Hold a small air regulator beside a pole, with its knob's axis level and parallel to the flat upright face that you fasten to.

The regulator, with gauge and fittings, weighs 250 g. It has a round shoulder of 36 mm, then a threaded neck M30 x 1.5, 9 mm long, with a panel nut 35 mm across and 6 mm thick. The knob beyond is up to 28 mm across.

The face has two M4 threads, one 32 mm above the other. Along the knob's axis, the regulator's shoulder must lie 10.5 mm behind the line of these screws. Their heads stand 2.2 mm proud. It should be possible to shift the regulator a little up or down when fitting it.

Fingers turn the knob with 0.1 N m and may push on it with 20 N. Indoors, with some spilt water. Four a year.

An angle of sheet steel does this with one bend. I cut it by laser from 1.9 mm DC01, fold it with an inside radius of 1.9 mm and zinc-plate it against the water.

The plate has a 30.5 mm hole for the neck. Plate and nut together take 7.9 of the neck's 9 mm. The hole's centre is 27 mm from the face: the 36 mm shoulder then clears the face by 9 mm, and the nut clears the screw heads by about 5. Round the hole the plate ends in a radius of 19 mm, which leaves a ring 3.75 mm wide under the nut.

Toward the foot the plate widens to 44 mm, where it bends most. A 20 N push on the knob gives 20 × 27 / 26.5 = 20 MPa there.

The foot is 17 mm deep, with two slots of 8.5 x 4.5 mm. They run up and down and allow 2 mm of shift each way.

CAD program (build123d, mm):

```python
"""Regulator bracket, drawn with the knob's axis along z. As fitted, y points up; the face that it is fastened to is x = 0."""

from build123d import *

SCREW_PITCH = 37
M4_HOLE = 4.5
CARRIER_ROWS = 32
SHEET_T = 1.9
BRACKET_CORNER = 3
BRACKET_W, BRACKET_FOOT, BRACKET_BEND_R, BRACKET_END_R, BRACKET_SLOT = 44, 17, 1.9, 19, 8.5
BRACKET_BACK = -8
REGULATOR_OUT = 27
NECK_D = 30


def angle_section(first, second, radius):
    """A bent sheet's section: its outside corner at the origin, one leg toward -x and one toward +y."""
    with BuildSketch() as section:
        Polygon((0, 0), (0, second), (-SHEET_T, second), (-SHEET_T, SHEET_T), (-first, SHEET_T), (-first, 0), align=None)
        fillet(section.vertices().sort_by_distance((0, 0, 0))[0], radius + SHEET_T)
        fillet(section.vertices().sort_by_distance((-SHEET_T, SHEET_T, 0))[0], radius)
    return section.sketch


BRACKET_SLOT_Z = SCREW_PITCH / 2 + BRACKET_BACK  # from the plate's back to the screws in the foot
BRACKET_HOLE = NECK_D + 0.5


def bracket_plate():
    """The bracket as seen along the knob: it narrows from the foot to a round end."""
    with BuildSketch() as plate:
        Rectangle(BRACKET_FOOT / 2, BRACKET_W, align=(Align.MAX, Align.CENTER))
        with BuildLine():
            top = Line((-BRACKET_FOOT / 2, BRACKET_W / 2), (-REGULATOR_OUT, BRACKET_END_R))
            end = CenterArc((-REGULATOR_OUT, 0), BRACKET_END_R, 90, 180)
            Polyline(end @ 1, (-BRACKET_FOOT / 2, -BRACKET_W / 2), top @ 0)
        make_face()
        with Locations((-REGULATOR_OUT, 0)):
            Circle(BRACKET_HOLE / 2, mode=Mode.SUBTRACT)
    return plate.sketch


with BuildPart() as bracket:
    extrude(Plane.XZ * angle_section(REGULATOR_OUT + BRACKET_END_R, BRACKET_FOOT, BRACKET_BEND_R), BRACKET_W / 2, both=True)
    chamfer(bracket.edges().filter_by(Axis.X).group_by(Axis.Z)[-1], BRACKET_CORNER)
    extrude(bracket_plate(), BRACKET_FOOT, dir=(0, 0, 1), mode=Mode.INTERSECT)
    with BuildSketch(Plane.YZ):
        with Locations((-CARRIER_ROWS / 2, BRACKET_SLOT_Z), (CARRIER_ROWS / 2, BRACKET_SLOT_Z)):
            SlotOverall(BRACKET_SLOT, M4_HOLE)
    extrude(amount=-2 * SHEET_T, mode=Mode.SUBTRACT)

result = bracket.part
```
